This part is the front end of a rover's battery bay. It stops three batteries, carries their contact board and keeps hands away from the drive chains on both sides.

From the batteries' front ends (x forwards), the centre line (y) and the body's floor (z), in mm:

- Batteries at y = 0 and ±68, each 65 wide and 151 long, from z = 9 to 103. Terminals stand 17 behind their front ends, 22 to each side of their middles, up to z = 109.
- Contact board: rear face at x = 8, holes at y = 0 and ±68, z = 56 and 87. Its live spring arms, 12 wide, pass back over this part in line with the terminals, at about z = 118.
- Chains and axle ends begin at y = ±109. The chains rise to z = 169; the opening of the battery door, at the rear, ends at z = 132.
- A tray under the batteries has outer guides with inner faces at y = ±103.5, from z = 9 to 15.
- Loads: 220 N forwards from the batteries in a bump; they mustn't jump up into the arms.
- It must come out for chain service. 200 a year.

Stop, board carrier, hold-downs and the lower part of the guards can all be one folded piece of 2 mm 5052. It is powder coated, as live arms pass close by.

The wall is 206 mm wide over its cheeks and ends at z = 94, below the arms. A foot, 194 mm wide and turned forwards, takes three clinched nuts, so it is screwed from under the floor. With 220 N at the batteries' mid-height, 56 mm up, the bend at the foot sees 12.3 N m on a section modulus of 129 mm³. That is 95 MPa, half the yield.

Three fingers, 12 mm wide, rise from the top edge and fold back over the batteries with 2 mm to spare. They lie midway between the terminals, 10 mm to the side of the live arms, and their tips turn up to lead a battery in.

The cheeks fold back 154 mm along the bay at y = ±103. Their lower edges stand inside the tray's outer guides, which keep such long flaps from being pushed into the chains.

The cheeks can't keep hands safe alone: they end at z = 94, and through the door, which is open up to z = 132, fingers can reach over them to a running chain. Nor can they go up past the motor mounts, which stand beside the bay from z = 107: they would catch on them when the wall slides out to the rear for chain service. So the drive's designer is asked for a fixed guard plate on each side, and the rover mustn't run without the two:

- Flat 2 mm 5052 in line with the cheek, at y = ±101 to ±103, from x = -152 to 17. Its lower edge is at z = 96, so the wall slides out 2 mm below it.
- Behind x = -111 it ends at z = 139, under the rear panel's flange and the floor above the bay. Ahead of that it goes up to z = 191, 2 mm below the deck. If it ended at the top of the chains, z = 169, a hand that reaches upwards would find a gap of 24 mm.
- A slot 52 wide, open at the top, clears the motor, whose middle is at x = -63 on the right and -18 on the left. A tail 9 wide runs on down to z = 107 for the mount's lowest screw. The mount's two upper screws hold the plate, in notches in the slot's sides.
- On the right, a notch 8 wide with an edging strip runs from the top edge at x = -124 down to z = 118, for the charging lead.

CAD program (build123d, mm):

```python
"""Bay wall. The origin is the rover's: the batteries' front ends are at x = -23 and the body's floor is at z = 78."""

from build123d import *

SHEET = 2
BEND_R = 2
CLINCH_HOLE = 5.4
STANDOFF_HOLE = 4.2
TUB_Z = 76
FLOOR_Z = TUB_Z + SHEET
BATTERY = (151, 65, 94)
BATTERY_PITCH = 68
BAY_END = -23
TRAY_FLOOR = 9
BAYS = (-BATTERY_PITCH, 0, BATTERY_PITCH)
BATTERY_Z = FLOOR_Z + TRAY_FLOOR
BAY_WALL_TOP, BAY_WALL_HALF, BAY_FOOT, BAY_SCREWS = 172, 97, 20, [(-11, -80), (-11, 0), (-11, 80)]  # the drive's guard plates start 2 above the top
CHEEK_OUT = 103
CHEEK_END = -175
CHEEK_Z = BATTERY_Z + 1
BATTERY_TOP = BATTERY_Z + BATTERY[2]
FINGER_L, FINGER_W, FINGER_Z, FINGER_TIP = 14, 12, BATTERY_TOP + 2, (9, 3.5)  # keep the batteries from jumping into the live arms
CONTACT_BOARD = (196, 82, [(x, y) for x in BAYS for y in (-35, -4)], (BAY_END + 8, 0, 169))


def both(x, y):
    return [(x, -y), (x, y)]


def inset(points, t):
    """The line that runs t to the left of an open polyline."""
    ways = [(Vector(b) - Vector(a)).normalized() for a, b in zip(points, points[1:])]
    lefts = [Vector(-w.Y, w.X) for w in ways]
    shifted = [Vector(p) + (m + n) * (t / (1 + m.dot(n))) for p, m, n in zip(points, lefts[:1] + lefts, lefts + lefts[-1:])]
    return [(p.X, p.Y) for p in shifted]


def folded(points, plane, t=SHEET, r=BEND_R):
    """Section of a sheet that lies to the left of a polyline and is bent at its corners."""
    inner = inset(points, t)
    with BuildSketch(plane) as section:
        Polygon(*points, *inner[::-1], align=None)
        for a, b, c, d in zip(points, points[1:], points[2:], inner[1:]):
            left = (Vector(b) - Vector(a)).cross(Vector(c) - Vector(b)).Z > 0
            fillet(section.vertices().sort_by_distance((*b, 0))[0], r + t * left)
            fillet(section.vertices().sort_by_distance((*d, 0))[0], r + t * (not left))
    return section.sketch


def circles(plane, centres, d):
    with BuildSketch(plane) as pattern:
        with Locations(*centres):
            Circle(d / 2)
    return pattern.sketch


with BuildPart() as wall:
    extrude(folded([(BAY_END, BAY_WALL_TOP), (BAY_END, FLOOR_Z), (BAY_END + BAY_FOOT, FLOOR_Z)], Plane.XZ), BAY_WALL_HALF, both=True)
    finger = [(BAY_END - FINGER_L - FINGER_TIP[0], FINGER_Z + FINGER_TIP[1]), (BAY_END - FINGER_L, FINGER_Z), (BAY_END, FINGER_Z), (BAY_END, BAY_WALL_TOP)]
    for y in BAYS:
        extrude(folded(finger, Plane.XZ.offset(y)), FINGER_W / 2, both=True)
    cheeks = [(CHEEK_END, -CHEEK_OUT), *both(BAY_END + SHEET, CHEEK_OUT), (CHEEK_END, CHEEK_OUT)]
    extrude(folded(cheeks, Plane.XY.offset(CHEEK_Z)), BAY_WALL_TOP - CHEEK_Z, dir=(0, 0, 1))
    fillet(wall.edges().filter_by(Axis.Y).group_by(Axis.X)[0], 3)
    extrude(circles(Plane.XY.offset(FLOOR_Z), BAY_SCREWS, CLINCH_HOLE), SHEET, mode=Mode.SUBTRACT)
    extrude(circles(Plane.YZ.offset(BAY_END), [(y, CONTACT_BOARD[3][2] + z) for y, z in CONTACT_BOARD[2]], STANDOFF_HOLE), SHEET, mode=Mode.SUBTRACT)

result = wall.part
```
